A toy quadcopter of 25 g stands on four of these and must not scratch a table. Take the table as z 0.

Each foot is carried by a thin plastic floor, 0.7 mm thick, whose underside lies at z 3. The floor has a round hole of 2.4 mm on the foot's axis, and its underside is flat for about 5 mm across. Above the floor the room is 4.3 mm wide and ends under a motor at z 6.9.

The worst case is a hard landing on a single foot: 10 N straight up, as a short knock. The foot is pushed in from below by hand and should stay there without glue. We need 800,000 a year.

Silicone is soft enough for the table and stretches enough to be pushed through its own hole. It is pressed in a mould that parts at the shoulder, and the soft head strips out of it.

The body is 3 mm high and narrows from 3.8 mm at the shoulder to 3.2 at the table, with a 1 mm radius at the lower edge. On the ring of the shoulder round the hole the knock means 10 N / 6.8 mm² = 1.5 MPa. At the table the flat is only about 1.4 mm across at first and spreads as the foot gives, so the knock remains to be tested.

Above the shoulder a neck of 2.4 mm fills the hole through the 0.7 mm floor. The head is 3.2 mm across, 0.4 mm a side more than the hole, and tapers to 2 mm over its 1 mm height so that it finds its way in. It ends at z 4.7, well below the motor.

CAD program (FreeCAD, mm):

```python
"""Foot."""

import math

import FreeCAD as App
import Part
from FreeCAD import Vector

ARM_WALL = 0.7
CUP_UNDER = 3
FOOT_D, FOOT_TIP_D, FOOT_EDGE = 3.8, 3.2, 1
STEM_D, STEM_HEAD_D, STEM_HEAD_H = 2.4, 3.2, 1  # the foot's stem

neck_top = CUP_UNDER + ARM_WALL

# the rounded edge, tangent to the bottom and to the leaning side
lean = math.atan2((FOOT_D - FOOT_TIP_D) / 2, CUP_UNDER)
turn = math.pi / 2 + lean
center = Vector(FOOT_TIP_D / 2 - FOOT_EDGE / math.tan(turn / 2), 0, FOOT_EDGE)
edge_start = center + Vector(0, 0, -FOOT_EDGE)
edge_mid = center + Vector(math.cos(turn / 2), 0, -math.sin(turn / 2)) * FOOT_EDGE
edge_end = center + Vector(math.cos(lean), 0, -math.sin(lean)) * FOOT_EDGE

outline = Part.makePolygon([
    edge_end,
    Vector(FOOT_D / 2, 0, CUP_UNDER),
    Vector(STEM_D / 2, 0, CUP_UNDER),
    Vector(STEM_D / 2, 0, neck_top),
    Vector(STEM_HEAD_D / 2, 0, neck_top),
    Vector(STEM_D / 2 - 0.2, 0, neck_top + STEM_HEAD_H),
    Vector(0, 0, neck_top + STEM_HEAD_H),
    Vector(0, 0, 0),
    edge_start,
])
edge = Part.Arc(edge_start, edge_mid, edge_end).toShape()
profile = Part.Face(Part.Wire(outline.Edges + [edge]))
foot = profile.revolve(Vector(0, 0, 0), Vector(0, 0, 1), 360)

result = foot
Part.show(result)
```
